An air shower's wall is built of hollow modules, 400 mm deep, 800 long and 2000 high, open toward the passage. This part forms the outer wall and both ends of one. Positions are x from the passage face / z from the floor.
- Inside: decks at z 0, 455, 1605 and 2000; two front stiles with returns to x 65.
- Door end, unbolted from outside: post, M8 at x 76, z 300, 800, 1300, 1805; cleat, M6 at x 122.5, z 1815, 1855; control box, M6 at x 175, 315, z 1141, 1365.
- Also there: M25 conduit at 250/380; M16 cable entries at 304/380 and 120, 150, 180/70.
- Far end: next module's M8 nuts at 80/120, 340/120, 80/1030, 80/1880, 340/1880; 40 mm grommets at 175/1680, 275/1680.
- Air at 510 Pa between the middle decks.
- Crane lift on two slings: 570 x 9.81 / 2 = 2.8 kN.
- 120 a year.

One 1.0 mm sheet of DC01 is laser-cut and folded to a U, 399 x 800 x 2000 mm. The outer corners then have no seam through which the air at 510 Pa could leak. The U opens toward the passage, so the stiles and all decks but the top one go in from there. At 120 a year a laser and a brake need no tooling of their own.

The post's holes are 10.5, and those for cleat and box 8.7. They take self-clinching nuts, so the screws come out from outside and nobody has to open the module. The five joint holes are plain, 9 mm, because bolts pass through them into the next module.

The crane's pull hardly loads the sheet. Even across the two 40 mm grommet holes one end keeps 319 mm of width: 2800 / (319 x 1) = 9 MPa.

The nut and joint holes are drilled in a jig, and the shell is powder-coated with the parts welded into it, the stainless ones masked.

The part in CadQuery (millimetres):

```python
"""Control shell."""

import cadquery as cq

PASSAGE_W, PASSAGE_H = 2000, 2000
WALL_D = 400
MODULE_L = 800
SHEET, THICK_SHEET = 1, 1.5
SKIN_BEND = 5
END_Y = MODULE_L / 2
CLINCH = {6: 8.7, 8: 10.5}
JOINT_BOLTS = [(80, 120), (340, 120), (80, 1030), (80, 1880), (340, 1880)]  # x, z
MAINS_X, SIGNAL_X, JOINT_PORT_Z, JOINT_PORT_D = 275, 175, 1680, 40  # the two ways of the wires from module to module
JOINT_PORTS = [(x, JOINT_PORT_Z) for x in (MAINS_X, SIGNAL_X)]
GLAND_HOLE = 16.2
POST_W = 100
POST_BOLT_X = 76
POST_BOLT_Z = (300, 800, 1300, 1805)
POST_SIDE = POST_W - THICK_SHEET
CLEAT_Z = 1835
CLEAT_WALL_HOLE = 24
CLEAT_PITCH = 40
BOX_X, BOX_Z = -1245, 1253
BOX_SCREWS = [(x, y) for x in (-70, 70) for y in (-112, 112)]
CONDUIT = (25, 23, 19)
ELBOW_X = -1250
ELBOW_Z = 380
SPARE_X = -1304
GLAND_X, GLAND_Z = (-1120, -1150, -1180), 70
CLEAR = {3: 3.4, 4: 4.5, 5: 5.5, 6: 6.6, 8: 9, 10: 11}


def row_of(count, pitch):
    return [(k - (count - 1) / 2) * pitch for k in range(count)]


def holes(body, d, places, reach=4):
    """Holes that reach so far to both sides of their places."""
    return body.cut(places.circle(d / 2).extrude(reach, both=True))


def drill(body, pattern):
    """A pattern lists diameters, each with the places of its holes."""
    for d, places in pattern:
        body = holes(body, d, places)
    return body


def on_end(side, points):
    return cq.Workplane("XZ", origin=(0, side * END_Y, 0)).pushPoints(points)


def in_module(x):
    """From the front door's x to the left module's."""
    return -x - PASSAGE_W / 2


CLEAT_ROWS = [CLEAT_Z + z for z in row_of(2, CLEAT_PITCH)]
POST_NUTS, CLEAT_NUTS = [(POST_BOLT_X, z) for z in POST_BOLT_Z], [(POST_SIDE + CLEAT_WALL_HOLE, z) for z in CLEAT_ROWS]
BOX_NUTS = [(in_module(BOX_X + x), BOX_Z + y) for x, y in BOX_SCREWS]


def door_holes(side, bracket_nuts):
    """The nuts are captive, so that a door comes off without opening the clean chamber."""
    return [(CLINCH[8], on_end(side, POST_NUTS)), (CLINCH[6], on_end(side, bracket_nuts))]


CONTROL_SHELL_HOLES = door_holes(1, CLEAT_NUTS) + [(CLINCH[6], on_end(1, BOX_NUTS)), (CLEAR[8], on_end(-1, JOINT_BOLTS))]


def shell(door_side, pattern):
    """Outer wall and both ends, folded from one sheet."""
    outside = (
        cq.Workplane("XY", origin=(SHEET, 0, 0))
        .box(WALL_D - SHEET, MODULE_L, PASSAGE_H, centered=(False, True, False))
        .edges("|Z and >X")
        .fillet(SKIN_BEND + SHEET)
    )
    inside = (
        cq.Workplane("XY", origin=(SHEET, 0, 0))
        .box(WALL_D - 2 * SHEET, MODULE_L - 2 * SHEET, PASSAGE_H, centered=(False, True, False))
        .edges("|Z and >X")
        .fillet(SKIN_BEND)
    )
    body = drill(outside.cut(inside), pattern)
    return holes(body, JOINT_PORT_D, on_end(-door_side, JOINT_PORTS))


def box_shell(pattern):
    """Its door end carries a control box and takes in the door's cables."""
    body = shell(1, pattern)
    body = holes(body, CONDUIT[0] + 0.4, on_end(1, [(in_module(ELBOW_X), ELBOW_Z)]))
    return holes(body, GLAND_HOLE, on_end(1, [(in_module(SPARE_X), ELBOW_Z)] + [(in_module(x), GLAND_Z) for x in GLAND_X]))


result = box_shell(CONTROL_SHELL_HOLES)
```
